- Two jaws of a hand-held sheet metal seamer rock on this part; each opens 6.5 degrees from shut.
- Datum: the outer face of the first jaw's eye. Two eyes, each 4.75 mm thick with an 8 mm hole, lie one on the other: 9.5 mm in all.
- Each eye pushes sideways with 3.4 kN, in opposite directions.
- The jaws need about 0.1 mm of side play, and it must not change when the joint is tightened.
- The far end takes an M6 washer (6.4 mm hole, 1.6 mm thick) and an M6 locknut about 7 mm high.
- The jaws' sides are flat to 8.2 mm from the axis towards the blades, then rise.
- Common metric spanners must fit.
- Outdoors, oiled now and then. 20,000 a year.

The play has to survive tightening, so the bolt carries a shoulder 9.6 mm long, 0.1 mm more than the two eyes. The washer and locknut pull up against its end, not against the jaws.

The shoulder is 7.9 mm across in the 8 mm holes. The 3.4 kN gives 70 MPa in shear and about 91 MPa of bearing pressure on the second eye.

It is headed from 23MnB4, the thread is rolled, and the bolt is hardened to class 10.9. The shoulder is then ground, since it is the bearing, and the bolt is blackened.

Neither heading nor grinding can leave a square corner where a plain shoulder meets the head. A radius there would catch the edge of the eye's hole, which stands only 0.05 mm off the shoulder, and take up the side play. So the shoulder has a groove against the head, 1 mm wide and 0.2 mm deep, turned before the bolt is hardened. The groove's own radius at the head, 0.2 mm, stays within the shoulder's 7.9 mm and clears the eye. The first eye bears on 3.75 mm of shoulder, at about 115 MPa, which the hardened bolt carries easily.

A 5 mm neck, 1.5 mm long, separates the shoulder from the thread, so the thread begins within the washer's thickness. A length of 20 mm under the head passes right through the nut.

The hexagon is 13 mm across flats. Its corners reach 7.5 mm from the axis and clear the rise in the jaws' sides.

The model, in FreeCAD:

```python
"""Main bolt. The jaws turn on its shoulder, and the M6 locknut is tightened against it; the head takes a 13 mm spanner."""

import math

import FreeCAD as App
import Part
from FreeCAD import Vector

MAIN_HOLE = 8
BOLT_PLAY = 0.1
JAW_PLAY = 0.1
JAW_T = 9.5
BOLT_D = MAIN_HOLE - BOLT_PLAY
BOLT_AF, BOLT_HEAD_H = 13, 5
BOLT_L, BOLT_THREAD, BOLT_NECK_D, BOLT_NECK_L = 20, 6, 5, 1.5
BOLT_GRIP = JAW_T + JAW_PLAY
GROOVE_W, GROOVE_D = 1, 0.2  # against the head, so that no radius there catches the eye's hole


def hexagon(across_flats, height):
    """A chamfered hexagon standing on z = 0."""
    radius = across_flats / 2 / math.cos(math.pi / 6)
    corners = [Vector(radius * math.cos(math.radians(a)), radius * math.sin(math.radians(a)), 0)
               for a in range(0, 360, 60)]
    prism = Part.Face(Part.makePolygon(corners + corners[:1])).extrude(Vector(0, 0, height))
    disc = Part.makeCylinder(across_flats * 0.58, height)
    rims = [e for e in disc.Edges if isinstance(e.Curve, Part.Circle)]
    disc = disc.makeChamfer(across_flats * 0.07, rims)
    disc.rotate(Vector(0, 0, 0), Vector(0, 0, 1), 30)  # seam over a flat, so that it splits no corner
    return disc.common(prism)


shoulder, neck, thread, run_out = BOLT_D / 2, BOLT_NECK_D / 2, BOLT_THREAD / 2, -BOLT_GRIP - BOLT_NECK_L
groove = shoulder - GROOVE_D
profile = [(0, 0), (groove, 0), (groove, GROOVE_D - GROOVE_W), (shoulder, -GROOVE_W),
           (shoulder, -BOLT_GRIP), (neck, -BOLT_GRIP), (neck, run_out), (thread, run_out),
           (thread, 0.7 - BOLT_L), (thread - 0.7, -BOLT_L), (0, -BOLT_L), (0, 0)]
shank = Part.Face(Part.makePolygon([Vector(x, 0, z) for x, z in profile]))
shank = shank.revolve(Vector(0, 0, 0), Vector(0, 0, 1), 360)
bolt = shank.fuse(hexagon(BOLT_AF, BOLT_HEAD_H))
root = min(bolt.Edges, key=lambda e: e.CenterOfMass.Length)  # where the groove meets the head
bolt = bolt.makeFillet(GROOVE_D, [root])

result = bolt
Part.show(result)
```
